A shop robot of up to 100 kg needs two side walls that join its floor plate to the deck above and carry the sprung drives; that is 400 a year. Measured from the robot's centre line, the wheel axle and the floor, each wall's outer face lies at 140 mm, it stands on the floor plate at 26 mm, and the deck rests on it at 231 mm. Beyond 140 mm fore and aft it must stand on cross beams whose top is at 106 mm. A drive arm outside the wall turns on an M10 pin, 120 mm from the axle line and 75 mm up. Its motor passes through the wall with a 66 mm square flange, centred 75 mm up, that moves 10 mm up and down. A 30 mm spring with a bump stop inside it, 170 mm out on the axle line, pushes up with 500 N at most. Its seat, 32 mm across, hangs through the wall's top from a 55 mm flange, held by two M4 screws, 22 mm fore and aft of its centre. M8 deck bolts sit 165 mm out at ±210 mm and 162 mm out at ±65 mm. A 19 mm cable bundle is tied to the inside of the left wall, 205 mm behind the axle and 164 mm up, and the stop button's cable joins it through the wall.

The wall has to be welded below and bolted above, with a ledge for the spring outside it. One laser-cut blank of 4 mm S355 with a single bend does all of this: a wall 450 mm long and a flange reaching out to 200 mm under the deck.

Spring and stop push 30 mm outside the wall. If only a 60 mm strip of the bend resists, 500 N × 30 mm / 160 mm³ gives 94 MPa, so 4 mm is ample.

An 80 mm wide window, open at the bottom and 124 mm high from the floor, clears the flange, which tilts as it rises, by about 4 mm at the top of its travel. The lower ends are cut away to sit on the beams. Pin holes of 10.2 mm lie at both ends, so the same part, turned about, serves the other side. The flange has a 32.4 mm hole for the spring's seat with an M4 thread each side, and 9 mm holes for the deck bolts. Two more openings and a pair of tie slots complete the wall.

CAD program (OpenSCAD, mm):

```openscad
// Chassis side.

$fn = 96;

SPINE_X = 180;
FOOT_BOLTS = [for (x = [-18, 42], y = [-65, 65]) [x, y]];
WHEEL_D = 150;
AXLE_Z = WHEEL_D / 2;
ARM_X = 145;
ARM_LONG = 120;
ARM_THICK = 50;
SPRING_X = ARM_X + ARM_THICK / 2;
SPRING_D = 30;
SEAT_SCREW = 22;
BEAM_Z = 100;
STEEL = 4;
PLATE = 6;
PAN_Z = 26;
SIDE_X = 140;
DECK_Z = 237;
CHASSIS_TOP = DECK_Z - PLATE;
POST_X = 165;
POST_Y = 210;
CLEAR_M8 = 9;
SIDE_TIE = [205, 164];
TIE_SLOTS = 17;
FAR = 2100;
LENGTH = 450;
FLANGE_X = 200;

function arc(centre, r, from, to, steps = 24) =
    [for (i = [0:steps])
        let (a = from + (to - from) * i / steps)
        centre + r * [cos(a), sin(a)]];

// Cylinders upwards from z = 0 at each place.
module bore(d, at) {
    for (p = at)
        translate(p) cylinder(d = d, h = FAR);
}

// A sketch in y and z, extruded along x.
module through_wall() {
    rotate([90, 0, 90]) linear_extrude(height = FAR) children();
}

module rounded(wide, high, radius, at = [0, 0]) {
    translate(at)
        offset(r = radius)
            square([wide - 2 * radius, high - 2 * radius], center = true);
}

// The section of the folded sheet, with that inside radius.
module folded(thick, radius) {
    bend = [SIDE_X + radius, CHASSIS_TOP - thick - radius];
    polygon(concat(
        [[SIDE_X - thick, PAN_Z]],
        arc(bend, radius + thick, 180, 90),
        [[FLANGE_X, CHASSIS_TOP], [FLANGE_X, CHASSIS_TOP - thick]],
        arc(bend, radius, 90, 180),
        [[SIDE_X, PAN_Z]]
    ));
}

difference() {
    rotate([90, 0, 0])
        linear_extrude(height = LENGTH, center = true)
            folded(STEEL, STEEL);

    through_wall() rounded(80, 2 * 124, 8); // the gearmotor swings here

    for (end = [0, 1]) mirror([0, end, 0]) {
        translate([0, 140, 0]) cube([FAR, FAR - 140, BEAM_Z + PLATE]);
        through_wall() rounded(130, 56, 15, [120, 168]);
        through_wall() translate([ARM_LONG, AXLE_Z]) circle(d = 10.2);
        bore(CLEAR_M8, [[POST_X, POST_Y], [SPINE_X, 0] + FOOT_BOLTS[0]]);
        bore(4, [[SPRING_X, SEAT_SCREW]]);
    }

    bore(SPRING_D + 2.4, [[SPRING_X, 0]]);

    for (side = [-1, 1])
        through_wall() rounded(9, 6, 2, SIDE_TIE + [0, side * TIE_SLOTS / 2]);
}
```
